- Closes one side of a robot's forearm against oil mist and dust. The same piece must fit both sides.
- Datum: the gasket face, with x = 0 on the wrist axis.
- The forearm's face is rounded at the wrist with radius 47 and runs straight to about x 350.
- Eight M4 threads: x 73, 227 and 340 at ±39.5 from the centreline, and two near the nose at x −36.5, ±18.6.
- Under one cover a belt runs between Ø36 pulleys at x 0 and 190. Under the other lies a coil of leads with its clamp. The tallest piece stands 13 mm above the gasket face.
- The forearm enters a press, so the cover may rise 34 mm at most and should not catch on anything.
- 400 a year, without permanent dies.

The cover is a shallow tray in A356, sand cast on a core. At this number a pattern is affordable and a die isn't.

It is symmetrical about its long centreline, so one pattern serves both sides. The height is 19 mm with a 4 mm roof. That leaves 15 mm inside, 2 mm over the tallest piece.

A flat 4 mm rim carries the gasket and the screws. From it the crown rises with flanks that lean 42° inward and a rounded top edge, so the cover slides past an obstacle instead of hooking on it. The slope also frees the casting from the sand.

Each screw has a Ø12 spot face, which leaves 2.5 mm under the head. Six of the screws stand so close to the crown that their spot faces cut into the slope; the two at x 340 have theirs on the flat rim. Only the gasket face and these holes are machined.

The part in build123d (millimetres):

```python
"""Side cover."""

import math
from collections import namedtuple
from functools import cache
from build123d import *

STOCK = 3
CLEARANCE = {2: 2.4, 3: 3.4, 4: 4.5, 5: 5.5, 6: 6.6, 8: 9, 10: 11, 16: 18}
DRILL_POINT = 0.3  # height of a 118 degree point, in diameters
Holes = namedtuple("Holes", "face spots d depth kind through sink pitch", defaults=(None, None))


def top(z, x=0, y=0):
    return Plane((x, y, z), (1, 0, 0), (0, 0, 1))


def under(z, x=0, y=0):
    return Plane((x, y, z), (1, 0, 0), (0, 0, -1))


def polar(r, angle):
    return r * math.cos(math.radians(angle)), r * math.sin(math.radians(angle))


def drilled(face, spots, d, depth, sink=None):
    return Holes(face, spots, d, depth, "drill", True, sink)


def depths(holes):
    """How deep the full size goes; then diameter and depth of the drill that goes first."""
    if holes.kind == "tap":
        full = holes.depth + (2 * holes.pitch if holes.through else 0)
        return full, round(holes.d - holes.pitch + 0.01, 1), full + (1.6 if holes.through else 2.5) * holes.pitch
    full = holes.depth + (1 if holes.through else 0)
    return (full, holes.d - 0.2, full + 1) if holes.kind == "ream" else (full, holes.d, full)


CHEEK_R = 47
COVER_END = 347
COVER_RIM = 4
COVER_HEIGHT = 19
COVER_CROWN = (36, 338, 18)
COVER_SLOPE = 42
COVER_WALL = 4
COVER_SCREWS = [(x, z) for x in (73, 227, 340) for z in (-39.5, 39.5)] + [polar(41, 180 + a) for a in (-27, 27)]
COVER_HOLES = drilled(top(COVER_HEIGHT), COVER_SCREWS, CLEARANCE[4], COVER_HEIGHT, (12, COVER_HEIGHT - COVER_RIM + 1.5))  # six of the spot faces scallop the crown


def outline(*points):
    """A face through corners (x, y) or (x, y, radius)."""
    spots, ends = [Vector(p[0], p[1]) for p in points], []
    for k, point in enumerate(points):
        at = spots[k]
        back, on = (spots[k - 1] - at).normalized(), (spots[(k + 1) % len(spots)] - at).normalized()
        r, half = point[2] if len(point) > 2 else 0, math.radians(back.get_angle(on)) / 2
        crown = at + (back + on).normalized() * (r / math.sin(half) - r) if r else None
        ends.append((at + back * (r / math.tan(half)), crown, at + on * (r / math.tan(half))))
    edges = []
    for (start, crown, end), (following, _, _) in zip(ends, ends[1:] + ends[:1]):
        if crown is not None:
            edges.append(Edge.make_three_point_arc(start, crown, end))
        if (following - end).length > 1e-6:
            edges.append(Edge.make_line(end, following))
    face = Face(Wire(edges))
    return face if face.normal_at().Z > 0 else outline(*points[::-1])


def wrap(*circles):
    """The face inside a band laid anticlockwise round circles (x, y, r); it leaves those with r below 0 outside."""
    runs, edges = [], []
    for (ax, ay, ar), (bx, by, br) in zip(circles, circles[1:] + circles[:1]):
        way = math.degrees(math.atan2(by - ay, bx - ax) - math.acos((ar - br) / math.hypot(bx - ax, by - ay)))
        runs.append((Vector(ax, ay) + polar(ar, way), Vector(bx, by) + polar(br, way)))
    for before, (start, end) in zip(runs[-1:] + runs, runs):
        edges += [Edge.make_tangent_arc(before[1], before[1] - before[0], start), Edge.make_line(start, end)]
    return Face(Wire(edges))


def panel(x0, x1, y0, y1, r=0):
    return outline((x0, y0, r), (x1, y0, r), (x1, y1, r), (x0, y1, r))


def square(w, h, r=0):
    return panel(-w / 2, w / 2, -h / 2, h / 2, r)


def raised(face, sketch, height, draft=0, mode=Mode.ADD):
    """Extrudes a sketch from a face, narrowing by the draft; into the face if the height is below 0."""
    placed = face.location * sketch
    return extrude([each if height > 0 else -each for each in placed.faces()], abs(height), taper=draft, mode=mode)


def turned(face, profile, mode=Mode.ADD):
    """Revolves corners (radius, height) or (radius, height, corner radius) about the face's normal."""
    section = face.location * Plane.XZ.location * outline(*profile)
    return revolve(section, Axis(face.origin, face.z_dir), mode=mode)


def drill(*sets):
    tools = []
    for holes in sets:
        full, d, depth = depths(holes)
        r, (sink, sunk) = holes.d / 2, holes.sink or (0, 0)
        profile = [(0, 0)] + ([(sink / 2, 0), (sink / 2, -sunk)] if sunk else []) + [(r, -sunk), (r, -full)]
        profile += [(d / 2, -full), (d / 2, -depth)] if depth > full else []
        tool = turned(Plane.XY, profile + [(0, -depth - DRILL_POINT * d)], Mode.PRIVATE)
        tools += [holes.face.location * Pos(x, y) * tool for x, y in holes.spots]
    add(tools, mode=Mode.SUBTRACT)


def edges_at(shape, axis, value):
    """The edges that lie in one plane across an axis."""
    return [e for e in shape.edges() if all(abs(Vector(e @ t).dot(axis.direction) - value) < 1e-3 for t in (0, 0.3, 0.6, 1))]


def cover_outline(half, end, r):
    return wrap((0, 0, half), (end - r, r - half, r), (end - r, half - r, r))


@cache
def cover_body():
    with BuildPart() as body:
        raised(top(-2), cover_outline(CHEEK_R, COVER_END, 7), COVER_RIM + 2, 3)
        raised(top(COVER_RIM), cover_outline(*COVER_CROWN), COVER_HEIGHT - COVER_RIM, COVER_SLOPE)
        fillet(edges_at(body, Axis.Z, COVER_HEIGHT), 5)
        fillet(edges_at(body, Axis.Z, COVER_RIM), 1.5)
    return body.part


def cover_mouth(wider=0):
    inset = COVER_WALL / math.cos(math.radians(COVER_SLOPE)) - wider
    return cover_outline(*[size - inset for size in COVER_CROWN])


@cache
def cover_room():
    """Takes the belt under one cover, and the coil of leads under the other"""
    with BuildPart() as room:
        raised(top(COVER_RIM), cover_mouth(), COVER_HEIGHT - COVER_RIM - COVER_WALL, COVER_SLOPE)
        raised(top(-2), cover_mouth(1.5), COVER_RIM + 2, math.degrees(math.atan(1.5 / (COVER_RIM + 2))))
    return room.part


with BuildPart() as cover:
    add(cover_body())
    add(cover_room(), mode=Mode.SUBTRACT)
    raised(under(0), square(800, 200), STOCK, mode=Mode.SUBTRACT)
    drill(COVER_HOLES)

result = cover.part
```
